Mains-powered medical equipment must show its maker, type, serial number, ratings and symbols for as long as it is in use. On this hospital cart the marking sits low at the back, on a flat painted steel panel.

- Printed field of at least 60 × 45 mm.
- Room on the panel, from its centre line and the floor: 131 to 219 mm to the side, 68 to 194 mm up. Screw heads end just short of that area's inner edge.
- The panel behind it must not be drilled.
- Wiped with disinfectant every day, and knocked by feet and bed wheels.
- Blanks are coated and printed in batches, so the right face and the way up must be plain before there is any text.
- 100 a year.

A printed foil would lift at its edges under daily wiping and kicks, so I use a rigid plate: aluminium 5052-H32, 2 mm thick, cut by laser, tumbled and powder coated. It doesn't rust where the coat gets scratched. With no holes in the panel allowed, adhesive tape holds it over its whole back.

At 68 × 58 mm it takes the printed field with a margin all round, and leaves room to place it clear of the screw heads. One corner is cut off at 10 mm. On an oblong plate that single cut shows both the face and the way up before printing. The three square corners are rounded by 2 mm; the two at the cut are blunt, at 135°, and tumbling breaks their edges, so that nothing sharp catches a cloth.

The part in CadQuery (millimetres):

```python
"""Rating plate, seen from the front: the origin is its lower left corner, y points up, and the taped back is z = 0."""

import cadquery as cq

RATING_PLATE = (68, 58, 2)

w, h, t = RATING_PLATE
result = (
    cq.Workplane("XY")
    .polyline([(0, 0), (w, 0), (w, h), (10, h), (0, h - 10)])
    .close()
    .extrude(t)
    .edges("|Z")
    .fillet(2)
)
```
